Connect a flat track sprocket to a hydraulic wheel motor. The datum is the large end of the shaft's taper; "out" is toward the shaft's end.

- Shaft: 35 mm at the datum, taper 1:10, 36 mm long, with a 10 x 8 x 32 key. Behind the taper is a collar 45 mm wide, which ends 2 mm inward. An M20 x 1.5 nut pulls with 60 kN through a 50 mm washer.
- The 15 mm thick sprocket's outer face lies 4.5 mm inward of the datum. Its bore is 140.3 mm, and it has six holes for M10 bolts on a 176 mm circle.
- The motor's nose does not turn. It is 122 mm wide up to 16 mm inward, narrows to 80 mm at 6 inward and ends 3 inward.
- Guide horns of the track sweep past outside the sprocket at 114 mm radius.
- Torque is 400 N m, with peaks of 470, in both directions. Mud and water surround it.
- 120 a year.

The torque reverses constantly, so a key alone would hammer loose. The taper carries it by friction: 60 kN × 0.12 × 16.5 mm / (0.05 + 0.12) is about 700 N m, well over the 470 N m peak. The key is only a reserve.

The hub is turned from C45 bar, taper and sprocket seat together so that they run true. It is 38 mm long on a 36 mm taper and stays 2 mm clear of the shaft's collar, so the nut can always draw it on. The boss is 60 mm in diameter. The taper's pressure of about 97 MPa stretches it with some 180 MPa at the bore, which C45 takes.

The flange is 212 mm wide and 24 thick, which clears the horns by 8 mm. A pilot of 140 mm diameter and 6 mm length centres the sprocket. The back is hollowed from 128 mm down to 112, so the hub reaches over the motor's nose with 3 mm to spare.

The part in build123d (millimetres):

```python
"""Sprocket hub."""

import math
from build123d import *

CLEAR = {4: 4.5, 8: 9, 10: 11, 12: 13.5, 16: 17.5}  # ISO 273 medium
TRACK_Y = 370
SPROCKET_T = 15
TRAVEL_SHAFT = 35
TRAVEL_TAPER = 0.1
TRAVEL_KEY = (10, 8, 32)
TRAVEL_NOSE = 74
SEAT_L = 40
HUB_D, HUB_T, HUB_PCD, HUB_TURN = 212, 24, 176, 14
HUB_BOSS, HUB_L, HUB_PILOT, HUB_PILOT_L, HUB_RECESS = 60, 38, 140, 6, 128
FRAME_Y = 268
TRAVEL_Y = FRAME_Y + SEAT_L
HUB_Y = TRAVEL_Y + TRAVEL_NOSE  # the taper's large end


def sin(a):
    return math.sin(math.radians(a))


def cos(a):
    return math.cos(math.radians(a))


def ring(d, count, start=0.0):
    """Points on a pitch circle."""
    return [(d / 2 * cos(start + 360 * k / count), d / 2 * sin(start + 360 * k / count)) for k in range(count)]


def outline(points):
    """A flat face through points; a third value is the radius of the arc that ends there, positive if it turns left."""
    edges = []
    for a, b in zip(points, points[1:] + points[:1]):
        p, q = Vector(*a[:2]), Vector(*b[:2])
        if (q - p).length < 1e-6:
            continue
        if len(b) == 2:
            edges.append(Edge.make_line(p, q))
        else:
            rise = b[2] - math.copysign(math.sqrt(b[2] ** 2 - (q - p).length ** 2 / 4), b[2])
            edges.append(Edge.make_three_point_arc(p, (p + q) / 2 + (q - p).normalized().cross(Vector(0, 0, 1)) * rise, q))
    face = Face(Wire(edges))
    return face if face.normal_at().Z > 0 else -face


def backwards(points):
    return [(*p[:2], *(-r for r in q[2:])) for p, q in zip(points[::-1], [points[0][:2]] + points[:0:-1])]


def section(outside, inside):
    """The half section of a turned piece: both profiles are (radius, z), with z rising."""
    return Plane.XZ * outline(outside + backwards(inside))


HUB_BOLTS = ring(HUB_PCD, 6, HUB_TURN)
HUB_SEAT = TRACK_Y + SPROCKET_T / 2 - HUB_Y
HUB_FACE, HUB_BACK = HUB_SEAT + HUB_T, HUB_SEAT - HUB_PILOT_L  # the flange and its pilot reach back over the motor's nose
HUB_PROFILE = [(HUB_PILOT / 2 - 1, HUB_BACK), (HUB_PILOT / 2, HUB_BACK + 1), (HUB_PILOT / 2, HUB_SEAT), (HUB_D / 2 - 1, HUB_SEAT), (HUB_D / 2, HUB_SEAT + 1), (HUB_D / 2, HUB_FACE - 2), (HUB_D / 2 - 2, HUB_FACE),
               (HUB_BOSS / 2 + 3, HUB_FACE), (HUB_BOSS / 2, HUB_FACE + 3, -3), (HUB_BOSS / 2, HUB_L - 1), (HUB_BOSS / 2 - 1, HUB_L)]
TAPER = [((TRAVEL_SHAFT - TRAVEL_TAPER * z) / 2, z) for z in (1, HUB_L - 2, HUB_L - 0.5)]  # the nut's 60 kN on it carry 700 N m by friction; the key is a reserve
HUB_BORE = [(HUB_RECESS / 2, HUB_BACK), (HUB_RECESS / 2 - 8, 0), (TAPER[0][0] + 1, 0), TAPER[0], TAPER[2], (TAPER[2][0] + 0.5, HUB_L)]
TAPER_MEAN = TRAVEL_SHAFT - TRAVEL_TAPER * HUB_L / 2
KEY_DEPTH = 3.3  # DIN 6885 in the hub


def keyway(d, key, z0, z1):
    return Solid.make_box(d / 2 + KEY_DEPTH, key[0], z1 - z0, Plane((0, -key[0] / 2, z0)))


with BuildPart() as hub:
    revolve(section(HUB_PROFILE, HUB_BORE), Axis.Z)
    add(keyway(TAPER_MEAN, TRAVEL_KEY, 0, HUB_L), mode=Mode.SUBTRACT)
    with Locations(*HUB_BOLTS):
        Hole(CLEAR[10] / 2)

result = hub.part
```
